The top of a sliding battery pack closes its tray, leads the pack into its bay and carries the leaf that stops it half out, with up to 200 N of pull. From the middle of the tray's upper rear edge (x across, y forward, z up, mm), the tray is 200 wide, with M3 threads at y 7.5, x 0 and ±50, and y 532.5, x 0 and ±88; its side walls and rear lip are cut away near the rear corners. The bay's dividing wall stands at x 102 on one side or the other, since packs fit both bays; flanges 2.3 above the tray hold the lid down, reaching in to about x ±93, with up to 25 N each. The leaf is riveted at x 0, y 146.8 and 160.8, and an insulating film lies flat against the underside. 4,000 a year are needed.

Packs go into either bay, so both edges of the lid must be able to steer. I give it a 20 deep skirt on each side. At 202.8 wide over all, it leaves 0.4 beside the tray and 0.6 to the dividing wall.

The skirts' rear ends turn inward by 3 over 12, so a pack offered up slightly off line finds its way in. These ends are bent first, while the blank is flat, and the top is narrowed above them.

Galvanised steel of 1.0 mm is enough. It leaves 1.3 under the hold-down flanges. At the catch's two rivets the countersink is 0.72 deep and leaves 0.28 of straight wall. If that took a 200 N pull alone, bearing would be 100 / (3.2 x 0.28) = 112 MPa, well under the steel's tensile strength of at least 270 MPa. Those holes are countersunk from below, so the rivet heads lie flush and the film stays flat. The six lid screws have 3.4 clearance holes. The lid is punched and bent, 537 long.

The model, in CadQuery:

```python
"""Lid. Its underside lies on z = 0. The skirts' rear ends turn inward and lead the pack into its bay."""

from math import atan2, cos, sin, tan
import cadquery as cq

T = 1.2
PACK_T = 1
RAIL_T = 2
M3_CLEAR = 3.4
RIVET_HOLE, RIVET_HEAD = 3.3, 5.8
DEPTH = 660
GRILLE_D = 38
CASE_D = DEPTH - GRILLE_D
BULKHEAD_Y = 76
BLOCK_W = 65
BLOCK_L = 151
ROW_PLAY = 3
END_GAP = 6
TRAY_W = 3 * BLOCK_W + ROW_PLAY + 2 * PACK_T
TRAY_L = 3 * BLOCK_L + BLOCK_W + END_GAP + 2 * PACK_T
TRAY_LIP, LID_DROP, LID_W = 12, 20, TRAY_W + 0.8 + 2 * PACK_T
LID_L = TRAY_L + TRAY_LIP - PACK_T
LID_SCREWS = [(k * pitch, y) for y, pitch in ((7.5, 50), (LID_L - 4.5, 88)) for k in (-1, 0, 1)]  # the rear ones keep clear of a battery terminal under the lid
LEAD_IN, LEAD_IN_L, SKIRT_Y = 3, 12, 17
CATCH_L = 100
CATCH_RIVETS_Y = (-CATCH_L - 21, -CATCH_L - 7)
PACK_Y = BULKHEAD_Y + T
RAIL_Y = CASE_D - 5
PACK_OUT = 270  # the catch stops a pack here, just short of its balance
CATCH_Y = RAIL_Y - RAIL_T - PACK_Y - PACK_OUT

t, side, tip = PACK_T, LID_W / 2 - PACK_T / 2, 2.5
ON_END = (True, False, False)

# top and skirts, bent with an inner radius of t
inside = (
    cq.Workplane("XY", origin=(0, SKIRT_Y, -LID_DROP))
    .box(LID_W - 2 * t, LID_L - SKIRT_Y, LID_DROP, centered=ON_END)
    .edges("|Y and >Z")
    .fillet(t)
)
lid = (
    cq.Workplane("XY", origin=(0, SKIRT_Y, -LID_DROP))
    .box(LID_W, LID_L - SKIRT_Y, LID_DROP + t, centered=ON_END)
    .edges("|Y and >Z")
    .fillet(2 * t)
    .cut(inside)
)

# the top runs on between the lead-ins
tongue = cq.Workplane("XY").box(LID_W - 2 * (LEAD_IN + t), SKIRT_Y, t, centered=ON_END)

# lead-in at the end of each skirt
lean = atan2(LEAD_IN, LEAD_IN_L)
dx, dy = t / 2 * cos(lean), t / 2 * sin(lean)
miter = t / 2 * tan(lean / 2)
bend_y = tip + LEAD_IN_L
outer = (side + t / 2, bend_y - miter)
inner = (side - t / 2, bend_y + miter)
mid_z = (-LID_DROP - 3 * t) / 2
lead_in = (
    cq.Workplane("XY", origin=(0, 0, -LID_DROP))
    .polyline([
        (side - LEAD_IN + dx, tip - dy),
        outer,
        (side + t / 2, SKIRT_Y),
        (side - t / 2, SKIRT_Y),
        inner,
        (side - LEAD_IN - dx, tip + dy),
    ])
    .close()
    .extrude(LID_DROP - 3 * t)
    .edges(cq.selectors.NearestToPointSelector((*outer, mid_z)))
    .fillet(2 * t)
    .edges(cq.selectors.NearestToPointSelector((*inner, mid_z)))
    .fillet(t)
)

lid = lid.union(tongue).union(lead_in).union(lead_in.mirror("YZ"))

# screw holes from above, rivet holes countersunk from below
underside = cq.Plane(origin=(0, 0, 0), xDir=(-1, 0, 0), normal=(0, 0, -1))
result = (
    lid.copyWorkplane(cq.Workplane("XY", origin=(0, 0, t)))
    .pushPoints(LID_SCREWS)
    .hole(M3_CLEAR, t)
    .copyWorkplane(cq.Workplane(underside))
    .pushPoints([(0, CATCH_Y + y) for y in CATCH_RIVETS_Y])
    .cskHole(RIVET_HOLE, RIVET_HEAD, 120, PACK_T)
)
```
